Each end of a relay's winding, a skein 0.1 across, needs a firm post that also reaches a coil terminal. There are two ends a relay, so 2,000,000 a year.

The post sits in the bobbin's rear cheek, in a 0.56 square hole. Take the hole's axis as x, from its closed end at 0 to its mouth at 2.6. The terminal is a plate 0.5 thick. Its edge faces outward at x 3.2, its mid-plane is 2.45 in front of the axis, and its top is 4.8 below the axis. The base's deck is 8.4 below. The cover stands at x 4.8.

While the coil is wound, nothing may reach more than 0.85 in front of the axis. The current is 4.6 mA, and both joints are soldered.

The post has to stay back during winding and reach forward afterwards. Round wire does this: it can be turned in its hole. I use brass C260, 0.6 thick, cut, bent once and tinned for soldering.

The wire is 0.04 larger than the square hole and beds into its four flats, which grips it without loading the whole wall. From the closed end it runs 3.5 to the leg's centreline, so the leg's side just touches the terminal's edge at x 3.2.

The leg is 7.4 long. After winding it is turned 23° forward and crosses the terminal's mid-plane 5.8 below the axis, 1.0 under the terminal's top. Its end stays about 1.5 above the deck. The bend has a centreline radius of 0.8. The skein is wound on below it.

The model, in CadQuery:

```python
"""Coil pin. The wire's end is wound on below its knee and soldered. After winding, its leg is turned out of the cheek's plane to a coil terminal.

The origin is where the leg's centreline meets the hole's axis, at the brief's x 3.5. The leg is drawn straight down, as it stands during winding."""

import cadquery as cq

PIN_D = 0.6
PIN_R = 0.8
PIN_IN = 3.5
PIN_LEG = 7.4
d = PIN_D
radius = PIN_R

path = (
    cq.Workplane("XZ")
    .moveTo(-PIN_IN, 0)
    .lineTo(-radius, 0)
    .tangentArcPoint((0, -radius), relative=False)
    .lineTo(0, -PIN_LEG)
)

result = cq.Workplane("YZ", origin=(-PIN_IN, 0, 0)).circle(d / 2).sweep(path)
```
